- Cover for a brush cutter's engine: keeps hands off the silencer and steers cooling air over the cylinder.
- Datum: crankshaft centre; x forward, y left, z up.
- Fixings, M5: front seats at x 72.5, y ±66, z 0; rear seat at x -55, y -54, z 10.
- Fan cover: 95 mm square, through the front. Its air outlet, 58 mm wide, faces up at x 38 to 66.
- Ignition coil, 83 mm wide, over that outlet: x 45 to 68, up to z 83. Its leads leave to the left at x 50, z 70 and 76.
- Cylinder fins: x ±34, y ±36, up to z 118.
- Silencer: x ±36, out to y -89 with its screws, z -21 to 95, at 250 C. Its 12 mm outlet points rearward at x -52, y -102, z 31.
- Starter, 89 mm across, behind; carburettor on the left.
- Spark plug cap, 20 mm across, leans 50 degrees left and ends near y 56, z 144. It must come off by hand.
- Openings over the silencer under 5 mm, the outlet apart.
- 60,000 a year.

The cover must be stiff when warm and has a complicated shape, so it is moulded in PA6-GF30 with a 2.5 mm wall. Slides form the front, the back and the silencer's side. The facets have rounded edges and lean for draft.

It is open below and at the left rear, where the starter and carburettor sit. Inside, walls guide air from the fan's outlet to the fins, so most of it can't escape sideways first; a slot in the left wall, up to 10 mm wide, lets the coil's leads out and some air with them. These walls are 1.6 mm thick at their lower edge and, with draft, up to 3.4 mm at the roof. That is more than the roof's own 2.5 mm, so sink marks can show on top.

Fields of 3.6 mm holes, about 200 in all, let heat out and keep fingers out. The silencer's outlet has a 22 mm hole under a short visor. A 60 x 30 mm slot on top gives access to the plug cap.

Each screw bears on a round pad 4 mm thick.

The weak spot is heat. The wall passes about 5 mm from the silencer's upper edge and screw heads, and PA6 melts near 220 C. That must be tested hot.

CAD program (FreeCAD, mm):

```python
"""Shroud."""

import FreeCAD as App
import Part
from FreeCAD import Vector
from math import radians, sin, tan

CLEAR = {4: 4.5, 5: 5.5, 6: 6.6, 8: 9}
WALL, GASKET, DRAFT = 2.5, 0.5, 1
FINS = [52 + 6.5 * k for k in range(11)]
PORT_FACE = 41.5
DUCT_HALF, DUCT_AT, WIRE_SLOT = 45, 37, 50
SHROUD_FRONT, FRONT_SCREWS = 72.5, [(-66, 0), (66, 0)]
SHROUD_REAR, REAR_SCREWS = 55, [(54, 10)]
SHROUD_RIM, VENT_D = -34, 3.6
MUFFLER_Z = 37
MUFFLER_DEPTH = 20.5
MUFFLER_T = 1
MUFFLER_MID = PORT_FACE + GASKET + MUFFLER_DEPTH + MUFFLER_T / 2
PIPE_AT = (-6, -6)
PIPE_LEGS = (36, 46)

# normals to +z, -y and +x
PLANES = {
    "XY": App.Rotation(),
    "XZ": App.Rotation(Vector(1, 0, 0), 90),
    "YZ": App.Rotation(Vector(1, 1, 1), 120),
}


def outline(*points):
    """A face through (x, y) or (x, y, corner radius) points."""
    corners = [Vector(p[0], p[1], 0) for p in points]
    paths = []
    for i, point in enumerate(points):
        corner = corners[i]
        if len(point) == 2:
            paths.append([corner])
            continue
        radius = point[2]
        before = (corners[i - 1] - corner).normalize()
        after = (corners[(i + 1) % len(corners)] - corner).normalize()
        half = before.getAngle(after) / 2
        reach = radius / tan(half)
        middle = (before + after).normalize() * (radius / sin(half) - radius)
        paths.append([corner + before * reach, corner + middle, corner + after * reach])
    edges = []
    for i, path in enumerate(paths):
        edges.append(Part.LineSegment(paths[i - 1][-1], path[0]).toShape())
        if len(path) == 3:
            edges.append(Part.Arc(*path).toShape())
    return Part.Face(Part.Wire(edges))


def rounded_rect(width, height, radius):
    x, y = width / 2, height / 2
    return outline((-x, -y, radius), (x, -y, radius), (x, y, radius), (-x, y, radius))


def prism(face, length, origin, rotation):
    """A face extruded along its normal, then placed."""
    solid = face.extrude(Vector(0, 0, length))
    solid.Placement = App.Placement(Vector(*origin), rotation)
    return solid


def beyond(point, normal, offset=0):
    """A large block that fills the room in front of a plane."""
    block = Part.makeBox(2000, 2000, 2000, Vector(-1000, -1000, offset))
    block.Placement = App.Placement(Vector(*point), App.Rotation(Vector(0, 0, 1), Vector(*normal)))
    return block


def pebble(facets, radius, inset=0):
    """A convex body behind (point, outward normal) facets, with every edge rounded; inset gives the room inside a wall."""
    core = Part.makeBox(800, 800, 800, Vector(-400, -400, -400))
    for point, normal in facets:
        core = core.cut(beyond(point, normal, -radius))
    skin = core.Solids[0].makeOffsetShape(radius - inset, 1e-4, inter=True, join=0)
    return Part.makeSolid(skin.Shells[0])


SHROUD_ENDS = [((SHROUD_FRONT + WALL, 0, 6), (1, 0, 0.03)), ((72, 0, 92), (1, 0, 0.5)), ((-SHROUD_REAR - WALL, 0, 16), (-1, 0, 0.03)), ((0, 0, -80), (0, 0, -1))]
SHROUD_HUMP = [*SHROUD_ENDS, ((0, 0, 139), (0, 0, 1)), ((-56, 0, 108), (-1, 0, 0.25)), ((0, -60, 0), (0, -1, 0.03)), ((0, -49, 113), (0.05, -1, 0.7)),
               ((0, 101, 0), (0, 1, 0.03)), ((0, 52, 136), (0, 1, 0.45)), ((75, 76, 0), (1, 0.55, 0.12))]
SHROUD_CREST = [((0, 0, 142), (0, 0, 1)), ((0, 0, 60), (0, 0, -1)), ((67, 0, 92), (1, 0, 0.03)), ((66, 0, 101), (1, 0, 0.33)), ((-49, 0, 108), (-1, 0, 0.03)),
                ((0, -30, 135), (0.06, -1, 0.5)), ((0, 38, 135), (0.06, 1, 0.5))]
SHROUD_SIDE = ((0, -124, -27), (0, -1, 0.09))
SHROUD_WING = [*SHROUD_ENDS, ((0, 0, 0), (0, 1, 0.03)), SHROUD_SIDE, ((0, -117, 44), (0, -1, 0.6)),
               ((0, -88, 91), (0, -0.52, 1)), ((48, -122, -27), (1, -0.6, 0.07)), ((56, -88, 58), (1, -0.5, 0.62))]
VENTS = [("XY", 85, [(-32, -78), (31, -78), (42, -61), (-26, -61)], 10, 4),
         ("XZ", 85, [(-17, 53), (36, 50), (33, 73), (-14, 71)], 9, 5),
         ("XZ", 85, [(-40, 53), (-33, 53), (-33, 71), (-40, 71)], 2, 5),
         ("XZ", 105, [(15, -19), (37, -19), (37, 25), (15, 25)], 4, 8),
         ("XZ", 105, [(-25, -4), (1, -4), (1, 16), (-25, 16)], 5, 4),
         ("YZ", 40, [(-104, -18), (-85, -13), (-74, 37), (-92, 37)], 4, 9),
         ("YZ", 30, [(-87, 57), (-62, 55), (-62, 70), (-87, 71)], 5, 3)]
VENT_FRAME = ((-12, 6), 41, 35)
VISOR = (-MUFFLER_MID - 3 - PIPE_LEGS[0], MUFFLER_Z + PIPE_AT[1])


def grid(corners, across, along):
    a, b, c, d = (Vector(x, y, 0) for x, y in corners)
    steps = [(i / (across - 1), k / (along - 1)) for i in range(across) for k in range(along)]
    return [(a + (b - a) * u) * (1 - v) + (d + (c - d) * u) * v for u, v in steps]


def shroud_form(inset=0):
    return (
        pebble(SHROUD_HUMP, 22, inset)
        .fuse(pebble(SHROUD_CREST, 19, inset))
        .fuse(pebble(SHROUD_WING, 14, inset))
        .removeSplitter()
    )


def shroud_openings():
    # for the fan cover
    cover = prism(
        outline((-49.5, -40), (49.5, -40), (47.5, 47.5, 17), (-47.5, 47.5, 17)),
        30, (60, 0, 0), PLANES["YZ"],
    )
    # for starter and carburettor
    tilted = App.Rotation(Vector(0, 1, 0), -DRAFT) * PLANES["YZ"]
    inside = prism(
        outline((-47.5, -40), (110, -40), (110, 99), (56, 99, 6), (54, 49), (-46, 49, 25)),
        -102, (40, 0, 0), tilted,
    )
    return cover.fuse(inside)


def duct_section(grown, z):
    section = rounded_rect(60 + 2 * grown, 2 * (DUCT_HALF + grown), 2.5 + grown)
    return section.OuterWire.translated(Vector(DUCT_AT + 30, 0, z))


def air_duct():
    """Walls inside the shroud that lead the fan's air past the coil and between the fins"""
    flare = 100 * tan(radians(0.55))  # the walls thicken toward the roof
    outer = Part.makeLoft([duct_section(0.8, 44), duct_section(0.8 + flare, 144)], True)
    inner = Part.makeLoft([duct_section(-0.8, 44), duct_section(-0.8 - flare, 144)], True)
    passage = prism(
        outline((43.4, 40), (43, 68), (36, 70), (35, FINS[-1]), (-35, FINS[-1]), (-36, 70), (-43, 68), (-43.4, 40)),
        DUCT_AT + 4, (0, 0, 0), PLANES["YZ"],
    )
    wire_slot = prism(
        outline((-5, 40), (5, 40), (4, 81, 3), (-4, 81, 3)),
        -50, (WIRE_SLOT, 0, 0), PLANES["XZ"],
    )
    return outer.cut(inner).cut(passage).cut(wire_slot)


def slot(length, width, z):
    """A slot along y, round the plug cap"""
    r, s = width / 2, (length - width) / 2
    wire = Part.Wire([
        Part.LineSegment(Vector(r, -s, 0), Vector(r, s, 0)).toShape(),
        Part.Arc(Vector(r, s, 0), Vector(0, s + r, 0), Vector(-r, s, 0)).toShape(),
        Part.LineSegment(Vector(-r, s, 0), Vector(-r, -s, 0)).toShape(),
        Part.Arc(Vector(-r, -s, 0), Vector(0, -s - r, 0), Vector(r, -s, 0)).toShape(),
    ])
    return wire.translated(Vector(0, 50, z))


# raised frame round the middle vents
(frame_x, frame_z), frame_width, frame_height = VENT_FRAME
frame_at = (frame_x, -118, frame_z)
frame = (
    prism(rounded_rect(frame_width, frame_height, 6), 10, frame_at, PLANES["XZ"])
    .cut(prism(rounded_rect(frame_width - 6, frame_height - 6, 3), 10, frame_at, PLANES["XZ"]))
    .cut(beyond(*SHROUD_SIDE, 1.2))
)

# visor over the tail pipe
slope = tan(radians(DRAFT))
visor_at = (10 - SHROUD_REAR, *VISOR)
visor = (
    Part.makeCone(14, 14 - 27 * slope, 27, Vector(*visor_at), Vector(-1, 0, 0))
    .cut(beyond(visor_at, (-slope, 0, -1)))
)

part = (
    shroud_form()
    .fuse(frame)
    .fuse(visor)
    .removeSplitter()
    .cut(shroud_form(WALL).cut(air_duct()))
    .cut(beyond((0, 0, SHROUD_RIM), (0, 0, -1)))
    .cut(shroud_openings())
)

# opening for the plug cap
spread = 2 * 40 * tan(radians(2))
part = part.cut(Part.makeLoft([slot(60, 30, 112), slot(60 + spread, 30 + spread, 112 + 40)], True))

part = part.cut(
    Part.makeCone(22 / 2, 22 / 2 - 30 * slope, 30, Vector(-SHROUD_REAR - 20, *VISOR), Vector(1, 0, 0))
)

for plane, offset, *field in VENTS:
    rotation = PLANES[plane]
    normal = rotation.multVec(Vector(0, 0, 1))
    part = part.cut([
        Part.makeCylinder(VENT_D / 2, 50, rotation.multVec(p + Vector(0, 0, offset)), normal)
        for p in grid(*field)
    ])

for side, places, seat in ((1, FRONT_SCREWS, SHROUD_FRONT), (-1, REAR_SCREWS, SHROUD_REAR)):
    normal = Vector(side, 0, 0)
    for y, z in places:
        part = part.fuse(Part.makeCylinder(11 / 2, 4, Vector(side * seat, side * y, z), normal))
    for y, z in places:
        part = part.cut(
            Part.makeCylinder(CLEAR[5] / 2, 6, Vector(side * (seat - 1), side * y, z), normal)
        )

result = part.removeSplitter()
Part.show(result)
```
